The spine of a small unmanned aircraft is a thin-walled box that must keep its rectangular section when the wings twist it. Two cross frames inside it do that, at 492 and 600 mm from the tail. They also tie the box to the foam fuselage around it.

Requirements, from the box's centre line and from the ground up:

- Side walls: inner faces at ±28.5 mm, 1.5 mm thick; they may be slotted.
- Floor's top at 96.5 mm, lid's underside at 114.5 mm.
- Ribs in the fuselage begin at the walls' outer faces and can be slotted up to 36.5 mm from the centre line, between 102 and 110 mm height.
- The battery lead, two cores of 4.4 mm, runs along the floor about 15 mm right of centre. Its plug, 16 × 8 mm, must pass too.
- Twist on the box is 0.7 N m.

Each aircraft takes two identical ones, so 2,000 a year.

A frame that stops a box from folding into a diamond only needs to fill the section and be glued on all four sides. A plate of 57 × 18 mm in 1.5 mm birch plywood does this, laser-cut like the walls around it.

An ear on each side, 8 mm high, goes through the wall and 6 mm beyond it into the fuselage's rib. It locates the frame in the wall and carries load from the skin into the box, so the foam does not hang on the walls' faces alone.

The lead's passage is a notch in the lower edge, 20 mm wide and 10 mm high. It clears the 16 × 8 mm plug by 2 mm in height and 4 mm in width. Being open at the floor, it lets the lead lie flat. Its upper corners have a 3 mm radius against cracking, and 8 mm of plate is left above it.

CAD program (FreeCAD, mm):

```python
"""Bulkhead."""

import math

import FreeCAD as App
import Part
from FreeCAD import Vector

RAIL_T = 1.5
BOX_SKIN = 1.5
RAIL_Y = 28.5
KEEL_Z = 95
BOX_TOP = 116
EAR_Y = 36
EAR_Z = (102, 110)
PIGTAIL_NOTCH = (-15, 20, 10)


def bulkhead_outline(top):
    """X runs from the centre line to the aircraft's left, Y up from the ground. It stands on the box's floor, with an ear at each side and a notch that passes the battery lead and its plug."""
    low, (y, width, height) = KEEL_Z + BOX_SKIN, PIGTAIL_NOTCH
    left, right = y - width / 2, y + width / 2
    notch_top = low + height
    radius = 3
    shoulder = notch_top - radius
    bend = radius * math.sqrt(0.5)

    outline = Part.makePolygon([
        Vector(right, shoulder, 0),
        Vector(right, low, 0),
        Vector(RAIL_Y, low, 0),
        Vector(RAIL_Y, EAR_Z[0], 0),
        Vector(EAR_Y, EAR_Z[0], 0),
        Vector(EAR_Y, EAR_Z[1], 0),
        Vector(RAIL_Y, EAR_Z[1], 0),
        Vector(RAIL_Y, top, 0),
        Vector(-RAIL_Y, top, 0),
        Vector(-RAIL_Y, EAR_Z[1], 0),
        Vector(-EAR_Y, EAR_Z[1], 0),
        Vector(-EAR_Y, EAR_Z[0], 0),
        Vector(-RAIL_Y, EAR_Z[0], 0),
        Vector(-RAIL_Y, low, 0),
        Vector(left, low, 0),
        Vector(left, shoulder, 0),
    ])
    notch = [
        Part.Arc(
            Vector(left, shoulder, 0),
            Vector(left + radius - bend, shoulder + bend, 0),
            Vector(left + radius, notch_top, 0),
        ).toShape(),
        Part.LineSegment(
            Vector(left + radius, notch_top, 0),
            Vector(right - radius, notch_top, 0),
        ).toShape(),
        Part.Arc(
            Vector(right - radius, notch_top, 0),
            Vector(right - radius + bend, shoulder + bend, 0),
            Vector(right, shoulder, 0),
        ).toShape(),
    ]
    return Part.Face(Part.Wire(outline.Edges + notch))


bulkhead = bulkhead_outline(BOX_TOP - BOX_SKIN).extrude(Vector(0, 0, RAIL_T))

result = bulkhead
Part.show(result)
```
